The thorax is the backbone of a six-legged walking robot. Datum: body centre; x rearward, ±y sideways, z up from the tail frame's seat (mm).
- Tail frame, z 0: M3 at x 52 and 76, pegs at x 64, all y 44.5.
- Hoist eye, z 0: M3 at (−23, 25). Circuit board, z 8: M3 at (0.5, 33).
- Middle leg mounts, below z −6: M3 at (−15.7, 25.6), (2.3, 25.6), (−6.7, 35.6); pegs (−18.7, 34.1), (5.3, 34.1).
- Hind mounts, below z −6: M3 at (35.8, 21), (53.8, 21), (44.8, 31); pegs (32.8, 29.5), (56.8, 29.5).
- Hind legs, raised: their forks reach z −5.6 at x 80, y 51.
- Front mounts, on seats rising 2° outward through z 12.3 at y 31.4: M3 at x −104 and −74, y 22.4 and 40.4; pegs y 31.4.
- Pegs: 4 mm, 3 high.
- Feet push up: middle 21 N, 205 out; front 32 N, 160 out.
- Two a year.

The seats at z 0 and −6 fix a 6 mm deck; a ramp carries it up to the front saddle. Feet up to 205 mm out, lifting on alternate sides, twist this deck. At its 74 mm neck a plain plate has a torsion constant of 74 × 6³ / 3 = 5,300 mm⁴. A keel 30 mm wide and 11 mm deep, with 3 mm walls, closes a box under it and adds about 21,000 mm⁴.

At two a year, printing in PA12 needs no tooling and makes the hollow keel in one piece. The keel is open at the rear, where the powder leaves. The deck prints level, so that seats and holes come out true.

Leg mounts are held by countersunk screws through 3.6 mm holes, so their heads lie flush. Under the front mounts the outer countersinks reach y 44. A saddle of 44 mm a side would leave no wall there, so it has 46 mm, which leaves 2 mm. Tail frame, eye and board screw into brass inserts. Of each pair of pegs, one enters a 4.3 mm hole and the other a slot 1 mm longer, since the distance between printed pegs varies.

The part in FreeCAD (millimetres):

```python
"""Thorax. Here z counts from the floor: the tail frame's seat, z 0 in the brief, lies at 183.

ThC1 is a front leg's first servo, CTr the one that lifts a leg; the abdomen is the tail frame.
"""

import math
import FreeCAD as App
import Part
from FreeCAD import Vector

SIDES = {"left": 1, "right": -1}
ROOT = {"front": (-101, 77.5, 222), "middle": (-2, 51.05, 153), "hind": (69, 46.5, 146)}
FRONT_TILT = 2  # the ThC1 axes rise outward
ROOT_ROLL = {"middle": 11, "hind": 38}  # the CTr axes rise to the rear
SMALL = dict(width=35.6, lugs=(5, -12, -29), face=21)
PLAY, LEAD_IN = 0.3, 0.5
LUG_MARGIN = 4
PEG, PEG_HEIGHT = 4, 3  # two locate each mount, and the abdomen, on the thorax
PEG_SLOT = 1  # the second of each pair lies in a slot, this much longer than wide, which takes the scatter of the prints
HIP_REACH = 26
CRADLE_WEB = 7
CRADLE_ROWS = (3, -27)  # of screws and pegs
CRADLE_SCREWS = [(y, z) for y in CRADLE_ROWS for z in (-9, 9)]
DECK_TOP, DECK, PLATE = 183, 6, 5
DECK_OUTLINE = [(-48, 37), (40, 46), (44, 51), (84, 51)]  # x, half width
SADDLE_HALF = 46  # leaves 2 mm beside the outer countersinks of the front mounts
DECK_BEVEL = 2.5  # under the rear corners, clear of the raised hind forks
KEEL, KEEL_DEPTH, KEEL_WALL, RIB, RIB_Y, RIB_END = 30, 11, 3, 5, 31, -32
SEAM, SEAM_X = 0.6, -47  # the line across the foot of the ramp
DECK_HOLE, DECK_HOLE_AT, DECK_NOTCH_X = 2.5, (-38, 28), -54
MOUNT_SCREWS = [(-9, -25.5), (9, -25.5), (0, -15.5)]  # from the middle of a mount's top, and outward from its CTr axis
MOUNT_PEGS = [(-12, -17), (12, -17)]
ABDOMEN_ROWS = (-44.5, 44.5)
ABDOMEN_SCREWS = [(x, y) for x in (52, 76) for y in ABDOMEN_ROWS]
ABDOMEN_PEGS = [(64, y) for y in ABDOMEN_ROWS]
EYE_SLOT_Y = 25
EYE_SCREW_X = -23
COARSE_M3 = 3.6
SINK_M3 = 6.8
BOARD_Z, BOARD_POST = DECK_TOP + PLATE + 3, 8  # it stands on four printed posts
BOARD_SCREWS = [(0.5, -33), (0.5, 33), (75.5, -29), (75.5, 29)]


def bore(diameter, depth, at, z_dir, lead_in):
    """A hole below a plane, with a chamfered mouth."""
    mouth = Part.makeCone(diameter / 2, diameter / 2 + lead_in, lead_in, at - z_dir * lead_in, z_dir)
    return Part.makeCylinder(diameter / 2, depth - lead_in, at - z_dir * depth, z_dir).fuse(mouth)


def outline(points):
    return Part.Face(Part.makePolygon([*points, points[0]]))


def prism(points, along):
    return outline(points).extrude(along)


def mirrored(points):
    """Completes half an outline across its second coordinate."""
    return [*points, *[(u, -v) for u, v in reversed(points) if v]]


def peg_holes(spots, z_dir):
    """For a pair of pegs: a round hole, and a slot that points at it."""
    first, second = spots
    along, width, depth, lead_in = (second - first).normalize(), PEG + PLAY, PEG_HEIGHT + LEAD_IN, 0.3
    across = along.cross(z_dir)
    half = [(0, width / 2 + lead_in), (-lead_in, width / 2), (-depth, width / 2)]
    start, finish = second - along * (PEG_SLOT / 2), second + along * (PEG_SLOT / 2)
    middle = prism([start + z_dir * u + across * v for u, v in mirrored(half)], along * PEG_SLOT)
    section = outline([finish + z_dir * u + across * v for u, v in [(0, 0), *half, (-depth, 0)]])
    end = section.revolve(finish, z_dir, 180)
    slot = middle.fuse([end, end.rotated(second, z_dir, 180)]).removeSplitter()
    return [bore(width, depth, first, z_dir, lead_in), slot]


def countersunk_hole(at, z_dir, depth):
    """For an M3 screw of ISO 10642."""
    return bore(COARSE_M3, depth, at, z_dir, (SINK_M3 - COARSE_M3) / 2)


def root_frame(side):
    """X outward, Z up, Y to the rear on the left and to the front on the right."""
    x, y, z = ROOT["front"]
    turn = App.Rotation(Vector(0, 0, 1), -90 * side) * App.Rotation(Vector(0, 1, 0), -FRONT_TILT)
    return App.Placement(Vector(x, -side * y, z), turn)


def thc1_servo(side):
    on_side = App.Rotation(Vector(0, 0, side), Vector(0, -side, 0), Vector(1, 0, 0), "ZXY")
    return root_frame(side) * App.Placement(Vector(-HIP_REACH - SMALL["face"], 0, 0), on_side)


def cradle_frame(side):
    """The ThC1 servo's frame, turned so that +X is down on both sides."""
    return thc1_servo(side) * App.Placement(Vector(0, 0, 0), App.Rotation(Vector(0, 1, 0), 90 + 90 * side))


def on_mount(kind, side, spots):
    """x and y of screws or pegs, where a leg mount meets the deck."""
    x, y, z = ROOT[kind]
    middle = x - (DECK_TOP - DECK - z) * math.tan(math.radians(ROOT_ROLL[kind]))
    return [(middle + along, -side * (y + out)) for along, out in spots]


CRADLE_FACE = SMALL["width"] / 2 + PLAY + CRADLE_WEB
SIDE_SPAN = (SMALL["lugs"][0] + LUG_MARGIN, SMALL["lugs"][2] - LUG_MARGIN)
UP, DOWN = Vector(0, 0, 1), Vector(0, 0, -1)
EYE_SCREWS = [(EYE_SCREW_X, -EYE_SLOT_Y), (EYE_SCREW_X, EYE_SLOT_Y)]
DECK_INSERTS = [*[(*at, DECK_TOP) for at in ABDOMEN_SCREWS + EYE_SCREWS], *[(*at, BOARD_Z) for at in BOARD_SCREWS[:2]]]

underside = DECK_TOP - DECK
edge, rise = cradle_frame(1).multVec(Vector(CRADLE_FACE, 0, 0)), math.tan(math.radians(FRONT_TILT))
saddle_x = [ROOT["front"][0] - y for y in SIDE_SPAN]
middle, rim = edge.z + edge.y * rise, edge.z + (edge.y + SADDLE_HALF) * rise
drop = DECK / math.cos(math.radians(FRONT_TILT))
saddle = [(-SADDLE_HALF, rim), (0, middle), (SADDLE_HALF, rim), (SADDLE_HALF, rim - drop), (0, middle - drop), (-SADDLE_HALF, rim - drop)]
neck_x, neck_half = DECK_OUTLINE[0]
neck = [(-neck_half, DECK_TOP), (0, DECK_TOP), (neck_half, DECK_TOP), (neck_half, underside), (0, underside), (-neck_half, underside)]
rear = DECK_OUTLINE[-1][0]

# deck, and the ramp up to the saddle of the front legs
deck = prism([Vector(x, y, underside) for x, y in mirrored(DECK_OUTLINE)], UP * DECK)
corners = [e for e in deck.Edges if e.CenterOfMass.x > rear - 0.01 and e.BoundBox.ZLength > DECK / 2]
deck = deck.makeFillet(3, corners)
parts = [prism([Vector(saddle_x[0], y, z) for y, z in saddle], Vector(saddle_x[1] - saddle_x[0], 0, 0))]
ramp_ends = [outline([Vector(x, y, z) for y, z in points]).OuterWire for x, points in ((saddle_x[1], saddle), (neck_x, neck))]
parts.append(Part.makeLoft(ramp_ends, True, True))
# box keel against the twist of the tripod, and two ribs
for y, width, end in ((0, KEEL, rear - 4), (-RIB_Y, RIB, RIB_END), (RIB_Y, RIB, RIB_END)):
    profile = [(saddle_x[0] + 3, middle - 2), (saddle_x[1], middle - 2), (neck_x, DECK_TOP - 3), (end, DECK_TOP - 3), (end, underside - 2),
               (end - KEEL_DEPTH, underside - KEEL_DEPTH), (saddle_x[1] + 8, underside - KEEL_DEPTH), (saddle_x[0] + 3, middle - drop - 2)]
    parts.append(prism([Vector(x, y - width / 2, z) for x, z in profile], Vector(0, width, 0)))
thorax = deck.multiFuse(parts).removeSplitter()

# the keel's core, open to the rear
floor = underside - KEEL_DEPTH + KEEL_WALL
core = [(saddle_x[0] + 14, middle - drop), (saddle_x[1], middle - drop), (neck_x, underside), (rear, underside), (rear, floor), (saddle_x[1] + 9, floor)]
thorax = thorax.cut(prism([Vector(x, KEEL_WALL - KEEL / 2, z) for x, z in core], Vector(0, KEEL - 2 * KEEL_WALL, 0)))

cuts = []
for side in SIDES.values():
    (start, half), (end, _) = DECK_OUTLINE[-2:]
    bevel = [(side * (half - DECK_BEVEL), underside), (side * half, underside), (side * half, underside + DECK_BEVEL)]
    cuts.append(prism([Vector(start, y, z) for y, z in bevel], Vector(end - start, 0, 0)))
    # screws and pegs of the three legs
    holes = [countersunk_hole(Vector(CRADLE_FACE + DECK, y, z), Vector(1, 0, 0), DECK + 1) for y, z in CRADLE_SCREWS]
    holes += peg_holes([Vector(CRADLE_FACE, y, 0) for y in CRADLE_ROWS], Vector(-1, 0, 0))
    cuts += [hole.transformed(cradle_frame(side).toMatrix()) for hole in holes]
    for kind in ROOT_ROLL:
        cuts += [countersunk_hole(Vector(*at, DECK_TOP), UP, DECK) for at in on_mount(kind, side, MOUNT_SCREWS)]
        cuts += peg_holes([Vector(*at, underside) for at in on_mount(kind, side, MOUNT_PEGS)], DOWN)
    # small hole and edge notch beside the ramp
    cuts.append(Part.makeCylinder(DECK_HOLE / 2, DECK / 2, Vector(DECK_HOLE_AT[0], side * DECK_HOLE_AT[1], DECK_TOP - DECK / 2)))
    notch = neck_half + (SADDLE_HALF - neck_half) * (DECK_NOTCH_X - neck_x) / (saddle_x[1] - neck_x)
    cuts.append(Part.makeCylinder(DECK_HOLE / 2, rim - underside, Vector(DECK_NOTCH_X, side * notch, underside)))
cuts.append(Part.makeBox(SEAM, 2 * SADDLE_HALF, SEAM / 2, Vector(SEAM_X, -SADDLE_HALF, DECK_TOP - SEAM / 2)))
cuts += peg_holes([Vector(*at, DECK_TOP) for at in ABDOMEN_PEGS], UP)
thorax = thorax.cut(cuts)

# the board's front posts, and the seats of the M3 heat-set inserts
thorax = thorax.fuse([Part.makeCylinder(BOARD_POST / 2, BOARD_Z - DECK_TOP, Vector(*at, DECK_TOP)) for at in BOARD_SCREWS[:2]])
thorax = thorax.cut([bore(4, DECK, Vector(*at), UP, 0.3) for at in DECK_INSERTS])

result = thorax
Part.show(result)
```
